This is the last turning piece of a robot's wrist: the torch is screwed to it. Positions run toward the tool from the outer face of its bearing.

- Bearing: crossed roller, 70 × 86 × 8. Its inner ring must be clamped against a ring gear on the other side.
- The gear enters the ring and ends at −5 mm. It has four M4 threads, 9 deep, on a 61 mm circle.
- A shaft seal 75 × 85 × 6 runs from 4 to 10 mm.
- Tool face at 14 mm: 75 mm register, four M4 threads on a 61 mm circle midway between the gear's, and one 4 mm dowel hole.
- Clear way for cables: 50 mm.
- Load: 10 kg, with peaks of 39 N m about the axis and 51 N m across it.
- 400 a year.

One turned piece does three jobs here: it clamps the bearing, runs the seal and carries the tool. A 70 mm spigot enters the bearing and stops 0.2 mm short of the gear, so the 75 mm shoulder presses on the inner ring.

That 75 mm diameter then runs straight to the tool face. It is the seal's track, and its last few millimetres centre the tool. The bore is 50 mm.

Four M4 screws pass through to the gear, with their heads in counterbores 6.5 mm deep. At about 4 kN each they hold 4 × 4,000 × 0.15 × 0.036 = 86 N m by friction, against 39. The tool's four threads lie between them on the same circle, with the reamed dowel hole at 22.5°.

The counterbores leave only 3 mm of wall under the seal and 1.5 mm toward the bore, so the material is 42CrMo4, blackened.

The model, in build123d:

```python
"""Tool flange. Heights run toward the tool from the wrist's centre: the bearing's outer face, the brief's zero, is at 86, and the tool face at 100."""

import math
from collections import namedtuple
from build123d import *

FLANGE_DROP = 100
FRONT, REAR, LEFT, RIGHT, UP, DOWN = (Vector(v) for v in ((1, 0, 0), (-1, 0, 0), (0, 1, 0), (0, -1, 0), (0, 0, 1), (0, 0, -1)))
NIP = 0.2  # left open under a ring that clamps a bearing
PITCH = {3: 0.5, 4: 0.7, 5: 0.8, 6: 1, 8: 1.25, 10: 1.5, 12: 1.75}
TAP_DRILL = {3: 2.5, 4: 3.3, 5: 4.2, 6: 5, 8: 6.8, 10: 8.5, 12: 10.2}
CLEAR = {3: 3.4, 4: 4.5, 5: 5.5, 6: 6.6, 8: 9, 10: 11, 12: 13.5}
Holes = namedtuple("Holes", "points out d depth kind sunk through", defaults=("plain", None, False))


def facing(at, out):
    """The plane at a point that looks along out."""
    return Plane(Vector(at), x_dir=LEFT if abs(out.X) > 0.99 else FRONT - out * out.X, z_dir=out)


def polar(r, degrees, centre=(0, 0)):
    return centre[0] + r * math.cos(math.radians(degrees)), centre[1] + r * math.sin(math.radians(degrees))


def circle_of(at, out, pcd, count, first=0):
    """Points on a bolt circle."""
    return [facing(at, out).from_local_coords(polar(pcd / 2, first + k * 360 / count)) for k in range(count)]


def chamfered(corners):
    """Corners (u, v, -c) become the two ends of a chamfer of c."""
    out = []
    for k, c in enumerate(corners):
        if len(c) > 2 and c[2] < 0:
            for other in (corners[k - 1], corners[(k + 1) % len(corners)]):
                share = -c[2] / math.dist(c[:2], other[:2])
                out.append((c[0] + (other[0] - c[0]) * share, c[1] + (other[1] - c[1]) * share))
        else:
            out.append(c)
    return out


def outline(corners):
    """A sketch through corners (u, v); a third number rounds a corner, or chamfers it if negative."""
    corners = chamfered(corners)
    if sum(a[0] * b[1] - b[0] * a[1] for a, b in zip(corners, [*corners[1:], corners[0]])) < 0:
        corners = corners[::-1]
    with BuildSketch() as sketch:
        Polygon(*[c[:2] for c in corners], align=None)
        for u, v, radius in (c for c in corners if len(c) > 2):
            fillet(sketch.vertices().sort_by_distance((u, v, 0))[0], radius)
    return sketch.sketch


def spin(profile, at=(0, 0, 0), out=UP, mode=Mode.ADD):
    """Revolves a profile of (radius, height) about the line through at."""
    plane = facing(at, out)
    revolve(Plane(plane.origin, x_dir=plane.x_dir, z_dir=-plane.y_dir) * outline(profile), Axis(plane.origin, out), mode=mode)


def drilled_depth(h):
    """A blind hole is drilled three pitches deeper than it is tapped, and 1 deeper than it is reamed."""
    return h.depth + (0 if h.through or h.kind == "plain" else 3 * PITCH[h.d] if h.kind == "tapped" else 1)


def drill_size(h):
    return TAP_DRILL[h.d] if h.kind == "tapped" else round(h.d - 0.2, 1) if h.kind == "reamed" else h.d


def holes(*features):
    for h in features:
        r, depth = h.d / 2, drilled_depth(h)
        core = drill_size(h) / 2 if depth > h.depth else r
        bottom = [(0, -depth - (0 if h.through else core * math.tan(math.radians(31)))), (core, -depth)] + [(core, -h.depth), (r, -h.depth)] * (core < r)
        mouth = [(r, 0)] if not h.sunk else [(r, -h.sunk[1]), (h.sunk[0] / 2, -h.sunk[1]), (h.sunk[0] / 2, 0)] if h.sunk[1] else [(r, r - h.sunk[0] / 2),
                (h.sunk[0] / 2, 0)]
        with BuildPart(mode=Mode.PRIVATE) as tool:
            spin([*bottom, *mouth, (0, 0)])
        add([facing(p, h.out) * tool.part for p in h.points], mode=Mode.SUBTRACT)


WRIST_UNDER = -86
TWIST_BEARING, TWIST_SEAL, FLANGE_BORE, FLANGE_PCD = (70, 86, 8), (75, 85, 6), 50, 61
TWIST_SHOULDER = WRIST_UNDER + TWIST_BEARING[2]


def turned(profile, *features):
    with BuildPart() as piece:
        spin(profile)
        holes(*features)
    return piece.part


def ring_of(z, out, pcd, count, d, depth, first=0, **how):
    return Holes(circle_of((0, 0, z), out, pcd, count, first), out, d, depth, **how)


RING_END = 3 - TWIST_SHOULDER
FLANGE_D = TWIST_SEAL[0]
TOOL_FLANGE = [(FLANGE_BORE / 2, RING_END + NIP, -0.5), (TWIST_BEARING[0] / 2, RING_END + NIP, -0.5), (TWIST_BEARING[0] / 2, -WRIST_UNDER),
               (FLANGE_D / 2, -WRIST_UNDER), (FLANGE_D / 2, FLANGE_DROP, -0.8), (FLANGE_BORE / 2, FLANGE_DROP, -0.8)]
FLANGE_HOLES = ring_of(FLANGE_DROP, UP, FLANGE_PCD, 4, CLEAR[4], FLANGE_DROP - RING_END, sunk=(8, 6.5), through=True)
FLANGE_THREADS = ring_of(FLANGE_DROP, UP, FLANGE_PCD, 4, 4, 9, 45, kind="tapped")
FLANGE_DOWEL = ring_of(FLANGE_DROP, UP, FLANGE_PCD, 1, 4, 6, 22.5, kind="reamed")

result = turned(TOOL_FLANGE, FLANGE_HOLES, FLANGE_THREADS, FLANGE_DOWEL)
```
